This is the top plate of a delivery robot, on which customers mount a cabinet. It lies on two steel rails and closes the body.

Datum: plate centre, y toward the rear.
- Body below: 360 × 540 mm outside. The plate should end flush with it.
- Rails: 20 mm wide, centred at x = ±168, ending 8 mm short of the body at front and rear. They have M4 threads for holding the plate at x = ±170, y = −186 and 235, and M5 threads for the cabinet at x = ±170, y = −143, 18 and 199.
- Hatch: 292 × 385 mm, 1.5 mm thick, centred at y = 62.5. It must lie flush on top. It rests on a gasket that is 0.5 mm thick when squeezed, on a steel frame fixed to your underside. The frame reaches 10 mm beyond the hatch.

The cabinet brings 300 N, through its screws into the rails. Drinks get spilled. 300 a year.

The hatch sets the thickness: 1.5 mm of lid and 0.5 mm of gasket stand on a frame against the underside, so a 2 mm plate brings the lid flush. The cabinet's screws clamp the plate directly on the rails, so it isn't asked to span under the 300 N.

It is a flat laser-cut blank of DC01, 360 × 540 mm, powder coated after the hatch frame is bonded and spot welded beneath it. Steel suits both, but the frame laps the plate by only 9.4 mm, where full spots in 2 mm sheet want about 17 mm, and between spots alone a spill in the hatch gap would creep through the lap into the body. So the whole lap is bonded all round with a toughened, weldable one-part epoxy that cures in the powder oven, and small spots, 4 mm across, only hold the frame until it has set. If someone leans on the lid with 300 N at one short side, the 293 mm of lap there carry about 1 N per mm, and such an epoxy peels only at several. What squeezes out into the hatch opening is wiped off before the oven. The film lowers the frame by about 0.1 mm, which the gasket takes up.

The hatch opening is 293.2 × 386.2 mm, 0.6 mm clear all round. It leaves 33 mm strips at the sides, which cover the rails, and 14 mm at the rear.

Over the threads go four 4.5 mm holes for M4 and six 5.5 mm holes for M5, the normal clearance sizes. One further 3.4 mm hole lies over a rail at x = 168, y = −114. The edges stay unfolded; whether a spill creeps in under them is to be tested.

The part in build123d (millimetres):

```python
"""Deck. The hatch frame is bonded beneath it all round with weldable epoxy; 4 mm spots hold it until that has set."""

from build123d import *

SIDES = (1, -1)  # right (+x), left; the nose points to -y


def both_sides(x, ys):
    """The points (+-x, y) for each y."""
    return [(s * x, y) for s in SIDES for y in ys]


CLEAR = {3: 3.4, 4: 4.5, 5: 5.5, 6: 6.6, 8: 9}  # ISO 273 clearance holes
WIDTH = 360
LENGTH = 540
DECK_T = 2
HATCH_W, HATCH_L, HATCH_Y, HATCH_GAP = 292, 385, 62.5, 0.6
DECK_HOLE_X = 170
DECK_PIN_Y, PAYLOAD_Y, DECK_SPARE_HOLE = (-186, 235), (-143, 18, 199), (168, -114)
CUT = Mode.SUBTRACT


def level(z):
    """The plane (x, y) at z; it extrudes up."""
    return Plane.XY.offset(z)


def rects(plane, w, h, at=((0, 0),), r=0):
    with BuildSketch(plane) as s:
        with Locations(*at):
            RectangleRounded(w, h, r) if r else Rectangle(w, h)
    return s.sketch


with BuildPart() as p:
    extrude(rects(level(0), WIDTH, LENGTH, r=1), DECK_T)
    extrude(rects(level(0), HATCH_W + 2 * HATCH_GAP, HATCH_L + 2 * HATCH_GAP, [(0, HATCH_Y)], 1.5), DECK_T, mode=CUT)
    with Locations(*both_sides(DECK_HOLE_X, DECK_PIN_Y)):
        Hole(CLEAR[4] / 2)
    with Locations(*both_sides(DECK_HOLE_X, PAYLOAD_Y)):
        Hole(CLEAR[5] / 2)
    with Locations(DECK_SPARE_HOLE):
        Hole(CLEAR[3] / 2)

result = p.part
```
